A roller brush, 160 mm across, needs a splash hood. This is its end section on the motor's side; 120 a year.

Outer skin, from the brush's axis (x outward from the robot, y up): (-104, -50), (-104, 49), (-41, 102), (64, 83) and (101, 19), as on the middle section.

Lengthwise, from the brush's middle:
- The middle section ends at 334.5; leave a 5 mm gap. The end plate's outer face is at 597.
- Rib and end plate: flanges under all four flats, 4 mm rivets or M4 screws at 351 and 583, 16 from both ends of each flat.
- Arm on the inner wall: M5 at 381.5 and 413.5, 10 and 36 above its edge. Load 175 N, spread by a plate inside.
- Motor stay, outside that wall: M5 at 545 and 567, 90 above the edge.
- Spray-pipe strap, screwed from outside: M5 at 384.5, 49 and 88 along the third flat, 22 and 63 along the fourth.

The operator wants to see the bristles.

The section has four flats and three equal bends of 50 degrees, so one angle setting on the press brake makes them all. I use 2 mm 5052-H32, which folds well and stands up to water.

The piece runs from 339.5 to 597. Each row for rib and end plate has eight 4.5 mm holes, two per flat, so the sheet is held close to every bend. Arm and stay get plain 5.5 mm holes. The stay's pair lies 9 mm under the first bend, where the wall is stiffest. The strap's four holes are 6.4 mm, for clinch nuts, since the inside is closed once the brush is in.

A window, 110 long, reaches 26 mm down each side of the highest bend and shows the bristles from above. It is cut before folding and keeps clear of all fixings. The outermost flat also has a 22 × 12 slot. The free corners at the end are rounded to 6 mm.

The part in build123d (millimetres):

```python
"""Motor end hood. The origin is the middle of the brush's axis and z points away from the motor, so the piece lies from z = -339.5 to -597."""

import functools
import math
from build123d import *

TRACK_MID = 400  # from the robot's middle to the belt's
PLATE_T = 10
PLATE_GAP = 108
INNER_FACE = TRACK_MID - PLATE_GAP / 2 - PLATE_T
SHEET, THIN = 3, 2  # every bend has an inner radius of one thickness
CORNER_R = 6
HANDLE_Y = 112
BRUSH_X, BRUSH_D = 548, 160
PIVOT_X = 414
PIVOT_HEIGHT = 45
HOOD_END, HOOD_SEAM, HOOD_GAP, MID_RIB = 597, 337, 5, 174
HOOD_START, FACETS, FOLD = (-104, -50), (99, 82, 107, 74), 50
HOOD_WINDOWS, HOOD_WINDOW_W, HOOD_WINDOW_R = [(0, 160), (242, 74), (473, 110)], 52, 10
HOOD_SLOT, HOOD_SLOT_AT = (22, 12), (52, 560)
RIVET_BACK = 14
RIVET_IN = 16
RIBS = [(MID_RIB, -1), (HOOD_SEAM, -1), (HOOD_SEAM, 1)]  # back of the web, way of the flanges
PAD_T = 10
BUSH_FLANGE = (20, 1)
SIDE_PLAY = 0.5
ARM_FACE = INNER_FACE + PLATE_T + PAD_T + SIDE_PLAY + BUSH_FLANGE[1]
ARM_SCREWS = ((-5, 21), (24, 56))
STRAP_Z = 384.5
STRAP_SCREWS, CLIP_SCREW = [(2, 49), (2, 88), (3, 22)], (3, 63)  # facet, place along it
HANDLE_AT = 60
BRACKET = (-33, -36, 82, 29)
STAY = (30, 36, 10)
STAY_AT = (17, 44)
STAY_PITCH = 22
CLEAR = {3: 3.4, 4: 4.5, 5: 5.5, 6: 6.6, 8: 8.5, 10: 10.5}
CLINCH = {4: (5.4, 7.9), 5: (6.4, 8.7)}  # self-clinching nuts: hole, body
CLINCH_HOLE = CLINCH[5][0]
BOTH = (1, -1)


def polar(r, degrees):
    return r * math.cos(math.radians(degrees)), r * math.sin(math.radians(degrees))


def facing(origin, z_dir, x_dir=(1, 0, 0)):
    return Plane(origin=origin, x_dir=x_dir, z_dir=z_dir).location


def inset(points, depth):
    """A polyline moved to its right."""
    ways = [(Vector(b) - Vector(a)).normalized() for a, b in zip(points, points[1:])]
    sides = [Vector(w.Y, -w.X) for w in ways]
    moved = [Vector(p) + (a + b) * (depth / (1 + a.dot(b))) for p, a, b in zip(points, sides[:1] + sides, sides + sides[-1:])]
    return [(p.X, p.Y) for p in moved]


def rounded(points, radii):
    with BuildSketch() as outline:
        Polygon(*points, align=None)
        for point, r in zip(points, radii):
            if r:
                fillet(outline.vertices().sort_by_distance(point)[0], r)
    return outline.sketch


def folded(points, t):
    """Section of a folded sheet that lies to the right of a polyline."""
    right = [(b[0] - a[0]) * (c[1] - b[1]) < (b[1] - a[1]) * (c[0] - b[0]) for a, b, c in zip(points, points[1:], points[2:])]
    skin, back = [0, *(2 * t if r else t for r in right), 0], [0, *(t if r else 2 * t for r in right), 0]
    return rounded([*points, *inset(points, t)[::-1]], skin + back[::-1])


HOOD = [HOOD_START]  # outer skin, from the inner wall over the top to the outer edge
for _k, _length in enumerate(FACETS):
    HOOD.append(tuple(a + b for a, b in zip(HOOD[-1], polar(_length, 90 - FOLD * _k))))


def on_hood(facet, along, z=0, lift=0):
    """A place on the hood's skin: x runs along the facet, z points out of it."""
    way, out = Vector(polar(1, 90 - FOLD * facet)), Vector(polar(1, 180 - FOLD * facet))
    return facing(Vector(*HOOD[facet], z) + way * along + out * lift, out, way)


RIVET_ROW = [(k, s) for k, length in enumerate(FACETS) for s in (RIVET_IN, length - RIVET_IN)]
PIVOT = (PIVOT_X - BRUSH_X, PIVOT_HEIGHT - BRUSH_D / 2)
ARM_HOLES = [(0, PIVOT[1] + y - HOOD_START[1], ARM_FACE + z) for y in ARM_SCREWS[0] for z in ARM_SCREWS[1]]
STAY_Y = BRACKET[3] + 2 * SHEET + STAY[2] / 2  # the middle of the stay, which lies on the motor bracket's top flange
STAY_Z = HOOD_END + SHEET - STAY_AT[1]
STAY_HOLES = [(0, STAY_Y - HOOD_START[1], STAY_Z + s * STAY_PITCH / 2) for s in BOTH]


def hood_section(z0, z1):
    here = lambda zs: [s * z for z in zs for s in BOTH if z0 < s * z < z1]
    with BuildPart() as hood:
        with BuildSketch(Plane.XY.offset(z0)):
            add(folded(HOOD, THIN))
        extrude(amount=z1 - z0)
        if z1 == HOOD_END:
            short = hood.edges().filter_by(lambda edge: abs(edge.length - THIN) < 1e-3)
            fillet([short.sort_by_distance((*HOOD[k], z1))[0] for k in (0, -1)], CORNER_R)
        for middle, length in HOOD_WINDOWS:  # each window lies over the highest fold
            for z in set(here([middle])):
                with BuildSketch(on_hood(1, FACETS[1], z), on_hood(2, 0, z)):
                    RectangleRounded(HOOD_WINDOW_W, length, HOOD_WINDOW_R)
                extrude(amount=2 * THIN, both=True, mode=Mode.SUBTRACT)
        for z in here([HOOD_SLOT_AT[1]]):
            with BuildSketch(on_hood(3, HOOD_SLOT_AT[0], z)):
                SlotOverall(*HOOD_SLOT, rotation=90)
            extrude(amount=-THIN, mode=Mode.SUBTRACT)
        rows = [back + way * RIVET_BACK for back, way in RIBS + [(HOOD_END, -1)]]
        holes = {CLEAR[4]: [on_hood(*at, z) for z in here(rows) for at in RIVET_ROW],
                 CLEAR[5]: [on_hood(k, s, z) for k, s, at in ARM_HOLES for z in here([at])],
                 CLEAR[6]: [on_hood(2, HANDLE_AT, z) for z in here([HANDLE_Y])],
                 CLINCH_HOLE: [on_hood(*at, z) for z in here([STRAP_Z]) for at in STRAP_SCREWS + [CLIP_SCREW]]}
        for d, places in holes.items():
            if places:
                with Locations(*places):
                    Hole(d / 2, 2 * THIN)
    return hood.part


@functools.cache
def make_hose_end_hood():
    return hood_section(HOOD_SEAM + HOOD_GAP / 2, HOOD_END)


def mirrored(part):
    with BuildPart() as other:
        add(mirror(part, Plane.XY, mode=Mode.PRIVATE))
    return other.part


with BuildPart() as hood:
    add(mirrored(make_hose_end_hood()))
    with Locations(*[on_hood(k, along, -z) for k, along, z in STAY_HOLES]):
        Hole(CLEAR[5] / 2, 2 * THIN)

result = hood.part
```
